Hold down a 2.5 kg battery in a small indoor cart, so that it survives knocks of 5 g (125 N) in any direction. The battery is 180 long, 110 wide and 70 high. It lies in a tray that stops it sideways only, and must come out with one hand tool.

From the battery's middle and underside: two M5 studs stand 104.5 ahead and behind, 10 high. Round them lie two tongues of the tray, 40 wide and level with the battery's underside. Two 4 mm foam pads lie on its top, 68 ahead and behind, and work best squeezed to 2.8. Its plugs take up the front corners, from 26 outward on each side of the centreline. A cable crosses 6 above the top. The nearest parts on the floor are 120 ahead and 124 behind. 400 carts a year.

The strap has to stop the battery both upward and lengthwise, so it is a rigid bridge: down both ends, across the top, with a foot on each stud. A webbing strap would stretch and leave the ends loose.

It is 1.9 mm DC01 sheet, laser-cut, with four bends, and zinc-plated. The inside is 181 long, which leaves the battery 0.5 at each end, and 72.8 high, which squeezes the pads to 2.8. Its top is 4.7 above the battery, under the cable.

It is 40 wide, so it passes 6 clear of the plugs. A knock upward comes through the pads, near the ends: 62.5 N x 23 mm gives about 60 MPa in the top. The same force in the middle would reach some 235 MPa.

The feet are 22 long with 5.5 holes, and two nuts release the battery. The feet are bent first, while the press brake can still reach them.

CAD program (FreeCAD, mm):

```python
"""Battery strap."""

import math

import FreeCAD as App
import Part
from FreeCAD import Vector

SKIN, SKIN_R = 1.9, 2  # 14 gauge, and its inner bend radius
CLEAR = {3: 3.4, 4: 4.5, 5: 5.5, 6: 6.6, 8: 8.4}  # clearance holes
BATTERY = (110, 180, 70)
HOLDER_W = 40
HOLDER_FOOT = 22
BATTERY_PLAY = 0.5
PAD_GAP = 2.8
HOLDER_HALF = BATTERY[1] / 2 + BATTERY_PLAY
HOLDER_SCREW = HOLDER_HALF + HOLDER_FOOT - 8
BOTH = (-1, 1)


def folded(points, t, r):
    """Section of a bent sheet in the YZ plane: one face runs through the points, and the metal lies to its left."""
    line = [Vector(0, y, z) for y, z in points]
    ways = [(b - a).normalize() for a, b in zip(line, line[1:])]
    sides = [Vector(0, -w.z, w.y) for w in ways]
    other = [p + (a + b) * (t / (1 + a.dot(b))) for p, a, b in zip(line, [sides[0], *sides], [*sides, sides[-1]])]

    line_r = [0] * len(line)
    other_r = [0] * len(line)
    for k in range(1, len(line) - 1):
        if ways[k - 1].cross(ways[k]).x > 0:
            line_r[k], other_r[k] = r + t, r
        else:
            line_r[k], other_r[k] = r, r + t

    corners = line + other[::-1]
    radii = line_r + other_r[::-1]
    bends = []  # start, middle and end of the arc at each corner
    for i, (p, radius) in enumerate(zip(corners, radii)):
        if radius == 0:
            bends.append((p, p, p))
            continue
        a = (corners[i - 1] - p).normalize()
        b = (corners[i + 1] - p).normalize()
        half = a.getAngle(b) / 2
        reach = radius / math.tan(half)
        middle = p + (a + b).normalize() * (radius / math.sin(half) - radius)
        bends.append((p + a * reach, middle, p + b * reach))

    edges = []
    for i, (start, middle, end) in enumerate(bends):
        if radii[i] > 0:
            edges.append(Part.Arc(start, middle, end).toShape())
        edges.append(Part.LineSegment(end, bends[(i + 1) % len(bends)][0]).toShape())
    return Part.Face(Part.Wire(edges))


STRAP_H = BATTERY[2] + PAD_GAP

toe = HOLDER_HALF + HOLDER_FOOT
section = folded([(-toe, 0), (-HOLDER_HALF, 0), (-HOLDER_HALF, STRAP_H), (HOLDER_HALF, STRAP_H), (HOLDER_HALF, 0), (toe, 0)], SKIN, SKIN_R)
section.translate(Vector(-HOLDER_W / 2, 0, 0))
strap = section.extrude(Vector(HOLDER_W, 0, 0))

toe_corners = [
    e for e in strap.Edges
    if abs(e.CenterOfMass.y) > toe - 1 and e.BoundBox.XLength < 0.01 and e.BoundBox.YLength < 0.01
]
strap = strap.makeFillet(4, toe_corners)

for j in BOTH:
    strap = strap.cut(Part.makeCylinder(CLEAR[5] / 2, SKIN + 2, Vector(0, j * HOLDER_SCREW, -1)))

result = strap
Part.show(result)
```
